800 a year, four to a machine: distance pieces between a robot's carriage plate and the back plate of its lift.

The two plates must stand 39 mm apart and parallel. An M6 screw passes through each piece from the back plate and threads into the carriage plate. The four screws form a rectangle, 60 mm across and 56 mm high. Each clamps with about 6 kN. The head that hangs from the lift adds up to 300 N of push or pull at each point, and part of it reverses as the carriage changes direction. The site is damp and dusty.

The lift stands square to the carriage only if its four pieces are equally long; an error that all four share merely shifts it. At a general tolerance of ±0.3 mm two pieces could differ by 0.6 mm, which over the 56 mm of height tilts the lift by 0.6°. So both ends are faced to 39 ± 0.1 mm, at right angles to the axis, and the four of one machine must match within 0.02 mm, which leaves 0.02° of tilt. They are faced against one stop, and sorted into fours with a micrometer.

A plain round piece is enough, because the screw does the holding. The bore is 6.6 mm, clearance for M6. With 18 mm outside, the ring has 220 mm² of section, and 6 kN of clamp presses it with 27 MPa, or 33 at the chamfered ends. That is low for 6061-T6, and the wide ends don't dent aluminium plates. The 300 N from the head is small beside the clamp, so the joint stays closed as the load changes.

I turn it from bar. The edges have 0.5 mm chamfers, so no burr holds it off the plates, and it is the same from both ends, so it can't be fitted the wrong way.

CAD program (OpenSCAD, mm):

```openscad
// Carriage spacer.

$fn = 96;

LEAD_IN = 0.5;
BEAM_FACE = -81;
CARRIAGE_REAR = BEAM_FACE - 28;
CARRIAGE_T = 12;
CARRIAGE_FRONT = CARRIAGE_REAR - CARRIAGE_T;
BACK_X = [-170, -160];

CLEARANCE = 6.6;  // M6
DIAMETER = 18;
LENGTH = CARRIAGE_FRONT - BACK_X[1];

// A tube along z from 0, with its edges chamfered.
module spacer(outside, inside, length, c = LEAD_IN) {
    ro = outside / 2;
    ri = inside / 2;
    rotate_extrude()
        polygon([
            [ri + c, 0], [ro - c, 0],
            [ro, c], [ro, length - c],
            [ro - c, length], [ri + c, length],
            [ri, length - c], [ri, c]
        ]);
}

spacer(DIAMETER, CLEARANCE, LENGTH);
```
